- Front, roof and rear of a welding machine's control box, 280 mm deep front to rear, 200 high and 169 wide.
- Datum: x from the open left side, y from the front, z from the bottom.
- A folded sheet closes floor and right side; a framed lid closes the left.
- Front: two cam switches at x 58 and 113, z 119; an M8 speed control at x 58, z 71.
- Roof, at x 29: a 22 mm stop button at y 78, an M12 fuse holder at y 123, a cam switch at y 168. An M12 gland at x 99, y 156.
- Rear: glands M25, M20 and M16 at x 131, 86 and 36, z 27; M16 at x 29, z 76; an M5 earth stud at x 25, z 135.
- A stop button on a magnet is parked on the roof; a cable hook joins the rear.
- Spatter, dust. 300 yearly.

Spatter and dust fall on the roof, so its front and rear edges should have no seams. One sheet, folded twice to a U, makes front, roof and rear together.

The parked stop button holds by its magnet, which rules out aluminium and plastic. DC01 steel, 1.5 mm thick, also welds to the floor sheet, the lid's frame and the cable hook.

All openings are laser cut in the flat blank, so they need no drilling after folding. Those for glands and screwed-in devices are a few tenths larger than the thread: 25.4 mm for the M25 gland, for example, and 22.5 for the stop button. A cam switch takes a 10 mm hole for its spindle and two of 3.4 mm for its screws.

The inner bend radius is 1.5 mm, equal to the sheet. The paint is kept off round the earth stud.

The part in OpenSCAD (millimetres):

```openscad
// Box shell: rear, roof and front. The origin is the whole machine's, on the ground below the box and to its right;
// the brief's datum (left side, front, bottom) lies at x = -421, y = -58, z = 155.

$fn = 96;
eps = 0.01;

// Rotations that point the z axis along +y, -y and -z
PY = [-90, 0, 0];
NY = [90, 0, 0];
NZ = [180, 0, 0];

CLEAR = [[3, 3.4], [4, 4.5], [5, 5.5], [6, 6.6], [8, 9], [10, 11], [12, 13.5], [16, 17.5]];  // ISO 273 medium
PANEL_HOLE = [[8, 8.3], [12, 12.4], [16, 16.4], [20, 20.4], [22, 22.5], [25, 25.4]];  // for the threads of glands and panel devices
PLATE = 12;
SHEET_T = 1.5;
UPRIGHT_IN = 240;
UPRIGHT_OUT = UPRIGHT_IN + PLATE;
BOX_LEFT = -421;
BOX_FRONT = -58;
BOX_BOTTOM = 155;
BOX_TOP = 355;
BOX_REAR = 222;
BOX_RIGHT = -UPRIGHT_OUT;
SELECTOR_XS = [-363, -308];
SELECTOR_Z = 274;
SELECTOR_HOLES = [[-18, 18], [18, -18]];
KNOB_X = SELECTOR_XS[0];
KNOB_Z = 226;
// on the roof, with room for a palm round the stop button
STOP_AT = [-392, 20, BOX_TOP];
FUSE_AT = [-392, 65, BOX_TOP];
MAIN_SWITCH_AT = [-392, 110, BOX_TOP];
BOX_STUD_AT = [-396, 290];  // x and z, on the rear wall
// rear wall
ENTRY_Z = 182;
CONDUIT_XS = [-290, -335];
CONDUIT_THREADS = [25, 20];
MAINS_X = -385;
PENDANT_GLAND_AT = [-392, BOX_REAR, 231];
LIMIT_GLAND_AT = [-322, 98];  // x and y, on the roof


// Holes through the sheet, from its outer face at each place along way.
module holes(places, way, d) {
    for (at = places)
        translate(at) rotate(way) translate([0, 0, -eps])
            cylinder(d = d, h = SHEET_T + 2 * eps);
}

// An upright rectangle in y and z with its two top corners rounded.
module arch(front, rear, bottom, top, radius) {
    hull() {
        translate([front, bottom]) square([rear - front, 1]);
        for (y = [front + radius, rear - radius])
            translate([y, top - radius]) circle(r = radius);
    }
}

// The section of the bent sheet, with an inner bend radius of one thickness.
module folded(t) {
    difference() {
        arch(BOX_FRONT, BOX_REAR, BOX_BOTTOM, BOX_TOP, 2 * t);
        arch(BOX_FRONT + t, BOX_REAR - t, BOX_BOTTOM - eps, BOX_TOP - t, t);
    }
}

module selector_cutout() {
    holes([[0, 0, 0]], NZ, 10);
    holes([for (p = SELECTOR_HOLES) [p[0], p[1], 0]], NZ, lookup(3, CLEAR));
}


difference() {
    translate([BOX_LEFT, 0, 0]) rotate([90, 0, 90])
        linear_extrude(height = BOX_RIGHT - BOX_LEFT) folded(SHEET_T);

    for (x = SELECTOR_XS)
        translate([x, BOX_FRONT, SELECTOR_Z]) rotate(NY) selector_cutout();
    holes([[KNOB_X, BOX_FRONT, KNOB_Z]], PY, lookup(8, PANEL_HOLE));
    for (i = [0 : len(CONDUIT_XS) - 1])
        holes([[CONDUIT_XS[i], BOX_REAR, ENTRY_Z]], NY, lookup(CONDUIT_THREADS[i], PANEL_HOLE));
    holes([[MAINS_X, BOX_REAR, ENTRY_Z], PENDANT_GLAND_AT], NY, lookup(16, PANEL_HOLE));
    holes([[LIMIT_GLAND_AT[0], LIMIT_GLAND_AT[1], BOX_TOP]], NZ, lookup(12, PANEL_HOLE));
    translate(MAIN_SWITCH_AT) selector_cutout();
    holes([FUSE_AT], NZ, lookup(12, PANEL_HOLE));
    holes([STOP_AT], NZ, lookup(22, PANEL_HOLE));  // IEC 60947-5-1 22 mm device
    holes([[BOX_STUD_AT[0], BOX_REAR, BOX_STUD_AT[1]]], NY, 5);
}
```
